Design the top closure of a sensor post, for 150 trucks a year. The post is a steel tube, 150 × 100 mm outside with 4 mm walls and 8 mm outer corner radii. On it stands a 4 kg unit with the navigation laser, raised on four 30 mm sleeves, 12 mm in diameter. Measured from the tube's centre, the sleeves stand at ±58 mm along its long side and ±25 mm along its short side. M6 × 45 screws come down through the unit's 6 mm plate and the sleeves. Two cables, 7 and 4 mm thick, come up the tube to the unit. Once the post is built nobody can reach inside the tube.

With no access inside the tube, nuts are out, so the closure itself must hold the threads. After 6 mm of plate and 30 mm of sleeve, an M6 × 45 screw has 9 mm left. An 8 mm plate uses nearly all of that and gives 1.3 diameters of thread, plenty for a 4 kg unit.

The material is S235, which welds to the tube. The outline is the tube's own, 150 × 100 mm with 8 mm corners, so the seam runs round an even edge. It is cut by laser and the four holes are tapped M6.

The threads lie 10 mm or more inside the tube's walls, so the screw ends come out in free space. A 24 mm hole in the middle passes both cables with room for a plug to be threaded through.

The part in build123d (millimetres):

```python
"""Post cap."""

from build123d import *

def grid(xs, ys):
    return [(x, y) for x in xs for y in ys]


def both(v):
    return (-v, v)


POST = (150, 100)
POST_WALL = 4
POST_CAP_T = 8
LASER_SPACERS = grid(both(58), both(25))


def holes(d, points):
    with Locations(*points):
        Circle(d / 2, mode=Mode.SUBTRACT)


with BuildPart() as cap:
    with BuildSketch():
        RectangleRounded(*POST, 2 * POST_WALL)
        holes(6, LASER_SPACERS)
        holes(24, [(0, 0)])
    extrude(amount=POST_CAP_T)

result = cap.part
```
